In a double scissor lift that carries a robot arm, this link is one side of an outer frame. It holds three bushed bosses of 42 mm diameter, at 0, 397.5 and 795 mm along its line, and a cross tube is welded to it between the first two. It swings between 12 and 45 degrees from level. At the first pivot a plate lies 40 mm above the axis. The next link and a channel's flange stand 120 mm apart on either side of it, and ISO 13854 asks for a finger gap of 25 mm to each. With the arm stretched and accelerating, an end carries 4 kN downward, which the middle pivot takes up. It stands outdoors, and 160 are wanted a year.

Bending at the middle pivot sizes the link: 4 kN x 0.39 m = 1.56 kN m. A square tube of 60 x 60 x 6 mm, with 42.2 mm holes through its side walls, has a section modulus of about 17,100 mm³ there, so it sees 91 MPa. Mild steel S235 carries that. A closed tube also resists the twist that the cross tube brings in, and 60 mm leaves 30 on each side for fingers.

The tube is sawn to 845 mm, 25 past each end pivot. Square corners at the first end would swing to 39 mm from the axis, 1 mm under the plate. Both are clipped by 10 mm at 45 degrees, which leaves 6.5.

The three holes are bored right through, 0.2 mm wider than the bosses, so that these can be lined up in the jig before they are welded. The frame is painted whole.

The part in FreeCAD (millimetres):

```python
"""Outer link."""

import FreeCAD as App
import Part
from FreeCAD import Vector

LINK_L, LINK_END, LINK_H, LINK_W, LINK_WALL = 795, 25, 60, 60, 6
LINK_CLIP = 10  # off both corners of the end that turns under the platform's plate or in the base
BOSS_D = 42
PX = Vector(1, 0, 0)
PZ = Vector(0, 0, 1)
SIDES = (-1, 1)


def oblong_bar(w, h, radius, length):
    """A bar along x from the link's end, with its long edges rounded."""
    bar = Part.makeBox(length, w, h, Vector(-LINK_END, -w / 2, -h / 2))
    long_edges = [e for e in bar.Edges if abs(e.tangentAt(e.FirstParameter).dot(PX)) > 0.99]
    return bar.makeFillet(radius, long_edges)


def box_tube(w, h, wall, length):
    """A hollow section along x, about its middle."""
    outer = oblong_bar(w, h, 1.5 * wall, length)
    inner = oblong_bar(w - 2 * wall, h - 2 * wall, 0.5 * wall, length)
    return outer.cut(inner)


LINK_PINS = [0, LINK_L / 2, LINK_L]  # place along the link


def link(end, pins, clip):
    tube = box_tube(LINK_H, LINK_W, LINK_WALL, end + LINK_END)
    for side in SIDES:
        corner = Part.makePolygon([
            Vector(-LINK_END - clip, side * (LINK_H / 2 - 2 * clip), -LINK_W),
            Vector(-LINK_END + 2 * clip, side * (LINK_H / 2 + clip), -LINK_W),
            Vector(-LINK_END - clip, side * (LINK_H / 2 + clip), -LINK_W),
            Vector(-LINK_END - clip, side * (LINK_H / 2 - 2 * clip), -LINK_W),
        ])
        tube = tube.cut(Part.Face(corner).extrude(PZ * (2 * LINK_W)))
    for u in pins:
        tube = tube.cut(Part.makeCylinder((BOSS_D + 0.2) / 2, 2 * LINK_W, Vector(u, 0, -LINK_W), PZ))
    return tube


result = link(LINK_L + LINK_END, LINK_PINS, LINK_CLIP)
Part.show(result)
```
